In the upper tier of a disinfection robot, this floor carries the electronics and closes the tier from below; 600 are needed a year, for misty rooms. Measured from its middle, a chassis beam below takes M5 screws at x ±92, y -144, 0, 152 and 276, and two cross beams, 350 long, stand on the floor at y -206 and 214, share those screws except at y 0, and bring down about 360 N from above; a board tray of some 20 N stands on M4 posts at x ±151, y -116 and 132, and a cable bundle 30 across rises through the middle. Four drop sensors stand at x ±145, y ±312, turned 20° outward; each sends a 10 mm beam down at 50° from plumb, which crosses the floor 18 outward of that point, and has M3 fixings 17 to each side and 11 behind it, and a cover measuring 357.6 × 692.6 inside drops over everything.

The cross beams carry the heavy load to the chassis beam, and the floor only closes each of them into a box. It can therefore be thin: DC01, 1.5 mm, laser-cut, with its rim folded up. It is spot-welded to the cross beams and powder-coated with them.

At 357 × 692 it leaves 0.3 to the cover all round. The tray's posts stand 59 outboard of the screws, where a flat sheet would flap, so a rim 15 high with closed corners stiffens the free edge.

Each sensor looks through a slot 12 wide and 18 long, turned with the sensor. At 50° a 10 mm beam is 10 / cos 50° = 15.56 long where it meets the floor, and its slant through the 1.5 sheet adds 1.5 × tan 50° = 1.79. It needs 17.3 of length, which leaves 0.3 at each end.

The cables get a 40 mm hole, which leaves room for a grommet. The tray's holes are 7.1 and the sensors' are 3, for pressed-in standoffs and studs, so nothing has to be held from below.

The part in build123d (millimetres):

```python
"""Upper floor."""

import math
from build123d import *

SIDES = (1, -1)
CLEAR = {3: 3.4, 4: 4.5, 5: 5.5, 6: 6.6}  # clearance holes
STANDOFF_HOLE = {3: 4.2, 4: 7.1}
THIN, SHEET, BEND_R = 1.2, 1.5, 1.5  # covers, brackets, and their inside radius


def four(x, y, at=(0, 0)):
    """The corners of a hole pattern."""
    return [(at[0] + i * x, at[1] + j * y) for j in SIDES for i in SIDES]


def pair(x, y):
    return [(i * x, y) for i in SIDES]


def rise(length, angle):
    return length * math.tan(math.radians(angle))


BODY_W, BODY_L = 360, 695
SPINE_X = 80
CASTER_X = 145
FLOOR_PLAY, FLOOR_RIM, FLOOR_PORT_D = 0.3, 15, 40
HAT_L = 100
FRONT_HAT_Y, REAR_HAT_Y, HAT_SCREW = -206, 214, 12
FLOOR_SCREW_X = SPINE_X + 12
FLOOR_SCREW_YS = (FRONT_HAT_Y + HAT_L / 2 + HAT_SCREW, 0, REAR_HAT_Y - HAT_L / 2 - HAT_SCREW, REAR_HAT_Y + HAT_L / 2 + HAT_SCREW)
DROP_X, DROP_Y, DROP_TILT, DROP_YAW = CASTER_X, 312, 50, 20
DROP_EYE_UP = 11
DROP_STUDS = pair(17, 11)
DROP_SLOT = (12, 18)
TRAY_Y = 8
TRAY_SCREWS = four(151, 124, (0, TRAY_Y))


def level(z):
    return Plane.XY.offset(z)


def front(y):
    """Seen from the front: x across, z up; it faces -y."""
    return Plane.XZ.offset(-y)


def side(x):
    """Seen from the right: y across, z up; it faces +x."""
    return Plane.YZ.offset(x)


def outline(corners):
    """A polygon; a third number rounds that corner."""
    with BuildSketch() as s:
        Polygon(*[c[:2] for c in corners], align=None)
        for x, y, r in (c for c in corners if len(c) == 3):
            fillet(s.vertices().sort_by_distance((x, y, 0))[0], r)
    return s.sketch


def circles(d, *points):
    with BuildSketch() as s:
        with Locations(*(points or [(0, 0)])):
            Circle(d / 2)
    return s.sketch


def rects(w, h, r=0, *points):
    with BuildSketch() as s:
        with Locations(*(points or [(0, 0)])):
            if 2 * r >= min(w, h):
                SlotOverall(max(w, h), min(w, h), rotation=90 * (h > w))
            elif r:
                RectangleRounded(w, h, r)
            else:
                Rectangle(w, h)
    return s.sketch


def strip(points, t, r):
    """The section of bent sheet: one face runs through the points, the metal lies to its left, r is the inside radius."""
    ways = [(Vector(b) - Vector(a)).normalized() for a, b in zip(points, points[1:])]
    lefts = [Vector(-w.Y, w.X) for w in ways]
    near, far = [points[0]], [tuple(Vector(points[0]) + lefts[0] * t)[:2]]
    for point, a, b in zip(points[1:-1], lefts, lefts[1:]):
        radii = (r + t, r) if a.cross(b).Z > 0 else (r, r + t)
        near.append((*point, radii[0]))
        far.append((*tuple(Vector(point) + (a + b) * (t / (1 + a.dot(b))))[:2], radii[1]))
    return outline([*near, points[-1], tuple(Vector(points[-1]) + lefts[-1] * t)[:2], *far[::-1]])


def trough(w, h, t, r=BEND_R):
    """A U section, w outside; its legs rise by h, or hang if h is negative."""
    return strip([(-w / 2, h), (-w / 2, 0), (w / 2, 0), (w / 2, h)][::1 if h > 0 else -1], t, r)


def pan(w, l, h, t):
    """A folded box with closed corners; z = 0 is the outside of its floor."""
    bend, way = BEND_R + t, math.copysign(1, h)
    with BuildPart() as p:
        extrude(front(0) * trough(w, h, t), l / 2 - bend, both=True)
        extrude(side(0) * trough(l, h, t), w / 2 - bend, both=True)
        extrude(level(way * bend) * rects(w, t, 0, (0, (l - t) / 2), (0, (t - l) / 2)), h - way * bend)
        extrude(level(way * bend) * rects(t, l - 2 * t - 0.4, 0, *pair((w - t) / 2, 0)), h - way * bend)
    return p.part


DROP_CORNERS = [Rot(0, 0, end) * Pos(i * DROP_X, -DROP_Y) * Rot(0, 0, i * DROP_YAW) for end in (0, 180) for i in SIDES]
DROP_SLOT_Y = -DROP_EYE_UP / math.cos(math.radians(DROP_TILT)) - rise(SHEET / 2, DROP_TILT)

inset = 2 * (THIN + FLOOR_PLAY)
with BuildPart() as p:
    add(pan(BODY_W - inset, BODY_L - inset, FLOOR_RIM, SHEET))
    extrude(circles(CLEAR[5], *[at for y in FLOOR_SCREW_YS for at in pair(FLOOR_SCREW_X, y)]), SHEET, mode=Mode.SUBTRACT)
    extrude(circles(STANDOFF_HOLE[4], *TRAY_SCREWS), SHEET, mode=Mode.SUBTRACT)
    extrude(circles(FLOOR_PORT_D), SHEET, mode=Mode.SUBTRACT)
    for corner in DROP_CORNERS:
        extrude(Plane(corner) * rects(*DROP_SLOT, DROP_SLOT[0], (0, DROP_SLOT_Y)), SHEET, mode=Mode.SUBTRACT)
        extrude(Plane(corner) * circles(3, *DROP_STUDS), SHEET, mode=Mode.SUBTRACT)

result = p.part
```
